A small two-stroke engine is held off its mounting plate so that the carburettor and air filter have room. Four spacers do this, one round each fixing screw.

The plate's rear face and the engine's mounting lugs are parallel and 61 mm apart. The M5 screws sit at the corners of a 52 mm square round the crankshaft. They come through 5.5 mm holes in the plate and thread into the lugs. Each clamps with about 5 kN.

The engine with its accessories and propeller weighs about 1.6 kg, centred some 107 mm behind the plate. Landings reach 5 g, and the engine runs at up to 6,600 rpm. The lengths must match, or the crankshaft will point off line. We need 48 a year.

The spacer works mainly in compression, so a plain tube does the job: 10 mm outside, 6 mm bore and 61 mm long, in 6061-T6. The bore leaves 0.5 mm round the M5 screw.

The clamp force presses on 50 mm², so stress is 5,000 / 50 = 100 MPa, under half of yield. In a 5 g landing the engine's weight makes 78 N x 0.107 m = 8.4 N m. Across the 52 mm square that changes each spacer's load by about 80 N, far below the clamp force, so the joint stays closed.

Drawn tube already has the right diameters. Each piece is cut off, then faced at both ends, which gives square ends and equal lengths.

The model, in OpenSCAD:

```openscad
// Engine standoff.

$fn = 96;

pod_end = 290;
mount_h = 20;
plate_t = 3;
plate_y = pod_end + mount_h;
engine_back = 374;
standoff_d = 10;
standoff_bore = 6;
standoff_length = engine_back - plate_y - plate_t;
eps = 0.01;

module tube(outside, bore, length) {
    difference() {
        cylinder(d = outside, h = length);
        translate([0, 0, -eps])
            cylinder(d = bore, h = length + 2 * eps);
    }
}

tube(standoff_d, standoff_bore, standoff_length);
```
